Please design the shaft that pushes one end of a slit valve's gate through 54 mm, from air into vacuum. Distances are from the gate's rear face, valve shut.

- Gate: bore 10 mm, 23 mm deep. A clamp 14.8 mm wide starts 0.1 mm in front of that face. Tight, its underside is 4.3 mm above the axis. Slackened, it rises 0.8 mm and the gate must pull off.
- Bellows: 26 mm outside, 15 mm inside, 0.08 mm foil, welded on 4 mm behind.
- Two lined 14 mm bushes: 110 to 125 and 135 to 150 mm behind.
- Links: 10.2 mm apart, on a 6 mm pin 162.2 mm behind, parallel to the clamp's screw. The pin turns in a lined bush, 8 mm outside and 10 mm long.

The links push with 1,500 N along the shaft and 410 N sideways. Pressure can shift the gate 0.4 mm crosswise. One million cycles, 120 °C bake, 1e-9 mbar in front of the bellows. 600 a year.

One piece from gate to linkage leaves no joint to leak or work loose. I turn it from 316L, which welds well and suits vacuum, and grind the stem to 13.96 mm for its bushes.

A 26 mm disc, 4 mm thick, is both the gate's shoulder and the bellows' end. A groove near its rear edge leaves a lip 0.3 mm thick and 1 mm deep, which melts together with the thin foil; the solid disc would draw the heat away.

The front end is 9.96 mm across, with a notch 0.7 mm deep for the clamp. The slack clamp stands 5.1 mm above the axis, so it clears the 4.98 mm radius. Ramps of 30° on notch and nose lead it over.

The tail is flattened to 10 mm to fit between the links. The flats start 5 mm behind the rear bush, so both bushes hold a full round. There the side force gives 410 N x 12.2 mm / 267 mm³ = 19 MPa. The gate's shift matters more: I estimate 140 MPa at the step to the front end, to be tested.

The part in FreeCAD (millimetres):

```python
"""Shaft. Along z from its shoulder; its -x side lies uppermost in the valve."""

import math
import FreeCAD as App
import Part
from FreeCAD import Vector

SIDES = (1, -1)
PLAY = 0.04
RAMP = math.tan(math.radians(30))  # slope of every lead-in


def polar(radius, degrees):
    return radius * math.cos(math.radians(degrees)), radius * math.sin(math.radians(degrees))


BODY_H = 60
BODY_X0 = -124
REBATE = 9
AXIS_Z = BODY_H / 2
SHAFT_Y = 42
LUG_X = -50
STUB_D = 10
STUB_L = 22
STUB_NOSE = 3
NOTCH = 0.7
CLAMP_W = 15
BONNET_T = 10
DRIVE = Vector(BODY_X0 + REBATE - BONNET_T, 0, AXIS_Z)
SHAFT_D = 14
DISC_T = 4
BELLOWS_D = 26
WELD_LIP, WELD_RELIEF, WELD_ROOT = 0.3, 0.9, BELLOWS_D - 2  # a groove leaves a lip that melts with the end fold
SHOULDER_X = LUG_X - DRIVE.x
DISC_RELIEF_Z = WELD_LIP + WELD_RELIEF / 2 - DISC_T
SECTOR_T = 10
CRANK = 25
CRANK_ANGLE = 75
LINK_L = 48
PIVOT_D = 8
YOKE_X = -140
AXLE_Y = 30.5
CRANK_X, CRANK_Y = YOKE_X + polar(CRANK, CRANK_ANGLE)[0], AXLE_Y + polar(CRANK, CRANK_ANGLE)[1]
LINK_ANGLE = math.degrees(math.asin((SHAFT_Y - CRANK_Y) / LINK_L))
TAIL_X, TAIL_END, TAIL_FLAT = CRANK_X + polar(LINK_L, LINK_ANGLE)[0], 8, 15
SHAFT_L = SHOULDER_X - TAIL_X + TAIL_END

NOTCH_CUT = [(NOTCH - STUB_D / 2, 0), (NOTCH - STUB_D / 2, CLAMP_W), (-STUB_D / 2, CLAMP_W + NOTCH / RAMP), (-STUB_D / 2, 0)]  # x, z


def stepped(*steps, c=0.3):
    """Outside (radius, z) of a turned piece from steps (diameter, from z, to z), with both ends chamfered."""
    points = [(d / 2, z) for d, z0, z1 in steps for z in (z0, z1)]
    (r0, z0), (r1, z1) = points[0], points[-1]
    return [(r0 - c, z0), (r0, z0 + c), *points[1:-1], (r1, z1 - c), (r1 - c, z1)]


SHAFT = stepped(
    (SHAFT_D - PLAY, -SHAFT_L, -DISC_T),
    (BELLOWS_D, -DISC_T, DISC_RELIEF_Z - WELD_RELIEF / 2),
    (WELD_ROOT, DISC_RELIEF_Z - WELD_RELIEF / 2, DISC_RELIEF_Z + WELD_RELIEF / 2),
    (BELLOWS_D, DISC_RELIEF_Z + WELD_RELIEF / 2, 0),
    (STUB_D - PLAY, 0, STUB_L),
    c=0.5,
)
SHAFT[-2:] = [((STUB_D - PLAY) / 2, STUB_L - STUB_NOSE), ((STUB_D - PLAY) / 2 - RAMP * STUB_NOSE, STUB_L)]


def profile(points, y=0):
    """A face with corners (x, z), square to the y axis."""
    corners = [Vector(x, y, z) for x, z in points]
    return Part.Face(Part.makePolygon(corners + corners[:1]))


def turned(outside):
    face = profile([(0, outside[0][1]), *outside, (0, outside[-1][1])])
    return face.revolve(Vector(0, 0, 0), Vector(0, 0, 1), 360)


shaft = turned(SHAFT)
shaft = shaft.cut(profile(NOTCH_CUT, -STUB_D / 2).extrude(Vector(0, STUB_D, 0)))
for side in SIDES:
    x0 = min(side * SECTOR_T / 2, side * SHAFT_D)
    shaft = shaft.cut(Part.makeBox(SHAFT_D - SECTOR_T / 2, SHAFT_D, TAIL_FLAT, Vector(x0, -SHAFT_D / 2, -SHAFT_L)))
shaft = shaft.cut(Part.makeCylinder(PIVOT_D / 2, SECTOR_T, Vector(-SECTOR_T / 2, 0, TAIL_END - SHAFT_L), Vector(1, 0, 0)))

result = shaft
Part.show(result)
```
